The moving jaw of hand snips is driven by a roller at its tail, and a hand lever lies between that tail and the fixed jaw. Datum: bolt axis; y to the tips; depth measured back from the fixed jaw's ground face.

- Bolt: 7.95 mm journal; 12 mm washer behind.
- Fixed jaw: edge mirrored about the centre line, tips at y = 52, lapping 0.5 to 1 mm when shut. Gap at most 0.05 mm.
- Lever's rivet: 12 mm head at y = −28.5, its face 5.22 mm deep; the tail rides on it.
- Roller: 10 mm diameter, from 3.9 to 8.6 mm deep. Its centre is 48.3 mm from the bolt when shut, 4.1° off the centre line towards the lever's handle, and 45.7 mm when open.
- Swing 12.2°.
- Roller force up to 1.24 kN.
- Cuts and grips 0.8 mm mild steel; can be reground.
- 40,000 per year.

Two depths decide the shape: the jaw runs against its mate, but the tail must pass behind the lever. One 3.42 mm plate of O1 tool steel does both, with a 5.22 mm step formed in a progressive die. The inside bend radius is 8.6 mm, 2.5 thicknesses, and the step starts at y = −9, clear of the bolt's washer.

Jaw and tail are each ground 0.2 mm, so both run 0.04 mm from their mates, at the bolt and at the rivet's head. A straight jaw holds that gap only at rest: 10 N of side thrust at the tips bends it away by about 0.05 mm, the whole gap allowed, while the cut thrusts with several times as much. So the jaw leans 2° towards the fixed jaw from y = 16 on, 1.3 mm at the tips; its mate springs it back, and the edges stay pressed together. The die bends this lean too, and the jaw's face is ground along it. The blade is hardened to 56 HRC for the edge and for the roller's contact.

The slot is 10.15 mm wide. It gives the roller its 2.7 mm of travel, with 0.8 and 0.3 mm to spare at the ends, and 3.8 mm of metal remains round its outer end. Beside the 8 mm bore, 1.24 kN × 45.7 mm gives about 350 MPa.

The edge is an arc of 400 mm radius, which keeps the crossing angle between 16° and 13°. It has a 1 mm land under a 45° bevel.

The model, in CadQuery:

```python
"""Rear blade, seen from behind.

z runs back from the plate's front face before grinding, 0.16 mm in front of the fixed jaw's ground face.
"""

import cadquery as cq
from math import atan2, cos, degrees, radians, sin, sqrt, tan

PLATE = 3.42  # 10 gauge cold-rolled strip
GRIND = 0.2  # taken off the inner faces of the blades
BOLT_BORE = 8
LEVER_GAP = 0.2
SMALL_R = 0.5
TIP, THROAT = 52, 18.5
TIP_LAP, THROAT_LAP, CROWN_R = 0.45, 2.6, 400  # each edge passes the centre line by so much at its ends
THROAT_R, THROAT_ANGLE, RUN_OUT_R = 12, 21, 4  # the edge sweeps into the shoulder, and its bevel runs out on a tighter curve
BEVEL, TAPER, TAPER_FROM = 45, 10, 40
LAND, RAKE = 1, 2  # under the bevel
JAW_SET, SET_AT = 2, 16  # from there on the jaw leans so many degrees towards the fixed one, which springs it back
BACK = [(-1, TIP), (-4.5, 43.5), (-8, 34.5), (-11.2, 22), (-11.8, 12), (-11, 0), (-10.1, -10)]
SHOULDER = [(9.7, -11), (8.6, -1), (6.3, 6.5)]
RIVET_AT = cq.Vector(0, -28.5)
RIVET_HEAD = 1.2
PIN_ARM, PIN_ANGLE, SWING = 20, 10, 30
ROLLER_D = 10
SLOT_PLAY = 0.15


def polar(centre, radius, angle):
    """The point at that radius from centre, angle degrees left of straight back."""
    return centre + cq.Vector(-radius * sin(radians(angle)), -radius * cos(radians(angle)))


PIN_AT, PIN_OPEN = (polar(RIVET_AT, PIN_ARM, PIN_ANGLE + a) for a in (0, SWING))
JOGGLE = GRIND + PLATE + 2 * LEVER_GAP + RIVET_HEAD
JOGGLE_FROM, JOGGLE_R, JOGGLE_ANGLE, RIDE_FROM = -9, 8.6, 31, -21.5
JOGGLE_FLAT = (JOGGLE - (2 * JOGGLE_R + PLATE) * (1 - cos(radians(JOGGLE_ANGLE)))) / sin(radians(JOGGLE_ANGLE))
SLOT_ANGLE = degrees(atan2(-PIN_AT.x, -PIN_AT.y))
SLOT_FROM, SLOT_TO = PIN_OPEN.Length - 0.8, PIN_AT.Length + 0.3
TAIL_R, TAIL_WAIST, TAIL_HIP = 8.9, (9, -23), (10, -36)

UP = cq.Vector(0, 0, 1)


def cutting_edge():
    start, end = cq.Vector(THROAT_LAP, THROAT), cq.Vector(TIP_LAP, TIP)
    chord = end - start
    sagitta = CROWN_R - sqrt(CROWN_R**2 - (chord.Length / 2) ** 2)
    middle = (start + end) * 0.5 + chord.cross(UP).normalized() * sagitta
    return cq.Edge.makeThreePointArc(start, middle, end)


def run_out(edge, radius, angle):
    """An arc that leaves the root of the edge backward and outward."""
    start, along = edge.startPoint(), edge.tangentAt(0)
    outward = along.cross(UP)
    middle, end = (
        start + outward * (radius * (1 - cos(a))) - along * (radius * sin(a))
        for a in (radians(angle / 2), radians(angle))
    )
    return cq.Edge.makeThreePointArc(start, middle, end)


def grinding():
    """What the wheels take off a jaw: the raked land, the bevel with its run-out, and the taper of the tip."""
    edge = cutting_edge()
    along = edge.tangentAt(0)
    across = cq.Plane(origin=edge.startPoint() + UP * GRIND, xDir=UP.cross(along), normal=along)
    land = LAND * tan(radians(RAKE))
    bevel = land + (PLATE - LAND) / tan(radians(BEVEL))
    section = [(-1, 0), (0, 0), (land, LAND), (bevel, PLATE), (-1, PLATE)]
    waste = (
        cq.Workplane()
        .box(TIP, TIP, PLATE, centered=(True, False, False))
        .rotate((0, 0, 0), (1, 0, 0), -TAPER)
        .translate((0, TAPER_FROM, PLATE))
    )
    for centre, angle in [(CROWN_R, degrees((edge.Length() + 1) / CROWN_R)), (-RUN_OUT_R, 90)]:
        waste = waste.union(
            cq.Workplane(across).polyline(section).close().revolve(angle, (centre, 0), (centre, 1))
        )
    return waste


def rear_outline():
    """Seen from behind."""
    tail = [polar(polar(cq.Vector(), SLOT_TO, -SLOT_ANGLE), TAIL_R, angle) for angle in (80, 0, -90)]
    eye = cq.Edge.makeThreePointArc(*tail)
    edge = cutting_edge()
    throat = run_out(edge, THROAT_R, THROAT_ANGLE)
    # the back leaves the tip along this direction, after a corner of SMALL_R
    lean = cq.Vector(-0.4, -1)
    setback = SMALL_R / tan(atan2(-lean.y, lean.x) / 2)
    back_from = cq.Vector(*BACK[0]) + lean.normalized() * setback
    outline = (
        cq.Workplane()
        .moveTo(TIP_LAP, TIP)
        .lineTo(BACK[0][0] + setback, TIP)
        .tangentArcPoint(back_from, relative=False)
        .spline(
            [*BACK[1:], (-TAIL_WAIST[0], TAIL_WAIST[1]), tail[0]],
            tangents=[lean, eye.tangentAt(0)],
            includeCurrent=True,
        )
        .threePointArc(tail[1], tail[2])
        .spline(
            [TAIL_HIP, TAIL_WAIST, *SHOULDER[1:], throat.endPoint()],
            tangents=[eye.tangentAt(1), throat.tangentAt(1) * -1],
            includeCurrent=True,
        )
        .threePointArc(throat.positionAt(0.5), (THROAT_LAP, THROAT))
        .threePointArc(edge.positionAt(0.5), (TIP_LAP, TIP))
        .close()
        .val()
    )
    return (
        cq.Sketch()
        .face(outline)
        .vertices(cq.selectors.NearestToPointSelector((TIP_LAP, TIP, 0)))
        .fillet(SMALL_R)
    )


# the joggled strip, from the side
run, rise = sin(radians(JOGGLE_ANGLE)), 1 - cos(radians(JOGGLE_ANGLE))
ramp = (JOGGLE_FLAT * cos(radians(JOGGLE_ANGLE)), JOGGLE_FLAT * sin(radians(JOGGLE_ANGLE)))
outer_r = JOGGLE_R + PLATE
strip = (
    cq.Workplane("YZ")
    .moveTo(TIP + 1, 0)
    .lineTo(JOGGLE_FROM, 0)
    .tangentArcPoint((-outer_r * run, outer_r * rise))
    .line(-ramp[0], ramp[1])
    .tangentArcPoint((-JOGGLE_R * run, JOGGLE_R * rise))
    .line(-SLOT_TO, 0)
    .line(0, PLATE)
    .line(SLOT_TO, 0)
    .tangentArcPoint((outer_r * run, -outer_r * rise))
    .line(ramp[0], -ramp[1])
    .tangentArcPoint((JOGGLE_R * run, -JOGGLE_R * rise))
    .lineTo(TIP + 1, PLATE)
    .close()
    .extrude(TIP / 2, both=True)
)

# the outline with its bolt hole and roller slot, from the ground face up
slot_at = polar(cq.Vector(), (SLOT_FROM + SLOT_TO) / 2, -SLOT_ANGLE)
slot_d = ROLLER_D + SLOT_PLAY
plan = (
    cq.Workplane("XY", origin=(0, 0, GRIND))
    .placeSketch(rear_outline())
    .extrude(3 * PLATE)
    .pushPoints([(0, 0)])
    .circle(BOLT_BORE / 2)
    .cutThruAll()
    .pushPoints([(slot_at.x, slot_at.y)])
    .slot2D(SLOT_TO - SLOT_FROM + slot_d, slot_d, 90 + SLOT_ANGLE)
    .cutThruAll()
)

ride = cq.Workplane(origin=(0, RIDE_FROM - TIP, 0)).box(
    TIP, TIP, JOGGLE + GRIND, centered=(True, False, False)
)

straight = strip.intersect(plan).cut(ride).cut(grinding())

# the jaw, mitred at SET_AT and leaned about a line across its ground face
hinge = ((0, SET_AT, GRIND), (1, SET_AT, GRIND))
front = cq.Workplane(origin=(0, SET_AT, -PLATE)).box(
    TIP, TIP, 3 * PLATE, centered=(True, False, False)
)
jaw = straight.intersect(front.rotate(*hinge, JAW_SET / 2)).rotate(*hinge, -JAW_SET)

result = straight.cut(front.rotate(*hinge, -JAW_SET / 2)).union(jaw)
```
